Design the lower end piece for the front cover of a palletizing arm's column. It closes the cover's foot against card dust and holds it in depth. The cover hangs from above, so its weight doesn't come here.

Heights count from the column flange's top face, depths forward from the column's axis.

- The column tube's front is at 84 mm, with a 10 mm fillet weld at its foot.
- The flange has two M6 threads for this piece, at 105 mm and 30 mm to each side of the middle.
- The cover is 306 mm wide and 2.5 mm thick, and its inside face is at 163.5 mm. The inside is flat for 146.5 mm to each side of the middle.
- The cover's lower edge is nominally at 8 mm and may lie 3 mm higher or lower.
- The edge has three open slots, 5.5 mm wide, at the middle and 104 mm to each side. Their upper ends are centred at 17 mm.
- A bolt's washer on the flange begins at 181 mm. The bolt's head begins at 184 mm, rises to 19 mm and stands in front of the middle slot, so this bolt goes in only after the cover is screwed on.

Yearly need: 200.

Two jobs set the shape: a floor under the cover, and an upright face behind it. Both are milled from one piece of 6061-T6 plate in two set-ups, then painted.

The floor is 4 mm thick, 314 mm wide and 74 mm deep. It reaches 4 mm beyond the cover at the front and sides, and stays 11 mm short of the washer. Its rear edge is at 96 mm, 2 mm clear of the weld, so it lies flat on the flange. Two M6 screws hold it.

The rib is 12 mm thick and rises to 20 mm. It stands right behind the cover and so closes the gap of about 4 mm under the cover's front. It reaches 146 mm to each side, just inside the bends. Three M5 threads run through its 12 mm at a height of 13 mm. There the open slots let the cover move 4 mm either way, which takes the 3 mm error.

The model, in FreeCAD:

```python
"""Cover foot."""

import FreeCAD as App
import Part
from FreeCAD import Vector

TUBE_FRONT = -84
TUBE_WALL = 10
COVER_X = -166
COVER_W = 306
COVER_T = 2.5
COVER_SCREW_PITCH = 104
END_BRIM = 4
END_H = 20
END_RIB = 12
END_SCREW = 13
END_HOLE_X = -105
END_HOLE_Y = 30
FOOT_REAR = TUBE_FRONT - TUBE_WALL - 2  # the lower brim ends short of the fillet weld at the tube's foot
UP = Vector(0, 0, 1)
AFT = Vector(1, 0, 0)
CLEAR = {3: 3.4, 4: 4.5, 5: 5.5, 6: 6.6, 8: 9, 10: 11, 12: 13.5, 16: 17.5}


def drill(spots, way, d, depth):
    """Like holes that enter at the spots and run one way."""
    start = -0.5
    return [Part.makeCylinder(d / 2, depth - 2 * start, spot + way * start, way) for spot in spots]


def block(x0, x1, y0, y1, z0, z1):
    return Part.makeBox(x1 - x0, y1 - y0, z1 - z0, Vector(x0, y0, z0))


END_SPOTS = [Vector(END_HOLE_X, y, 0) for y in (-END_HOLE_Y, END_HOLE_Y)]
COVER_SCREW_Y = (-COVER_SCREW_PITCH, 0, COVER_SCREW_PITCH)
END_FRONT, END_HALF, RIB_HALF = COVER_X - END_BRIM, COVER_W / 2 + END_BRIM, COVER_W / 2 - 7
END_FIXING = drill(END_SPOTS, UP, CLEAR[6], END_BRIM)
END_TAPS = drill([Vector(COVER_X + COVER_T, y, END_SCREW) for y in COVER_SCREW_Y], AFT, 5, END_RIB)

rear = FOOT_REAR

end = block(END_FRONT, rear, -END_HALF, END_HALF, 0, END_BRIM)
end = end.makeFillet(8, [e for e in end.Edges if e.BoundBox.ZLength > END_BRIM / 2])
rib = block(COVER_X + COVER_T, COVER_X + COVER_T + END_RIB, -RIB_HALF, RIB_HALF, END_BRIM, END_H)
end = end.fuse(rib).removeSplitter()
end = end.cut(END_FIXING + END_TAPS)

result = end
Part.show(result)
```
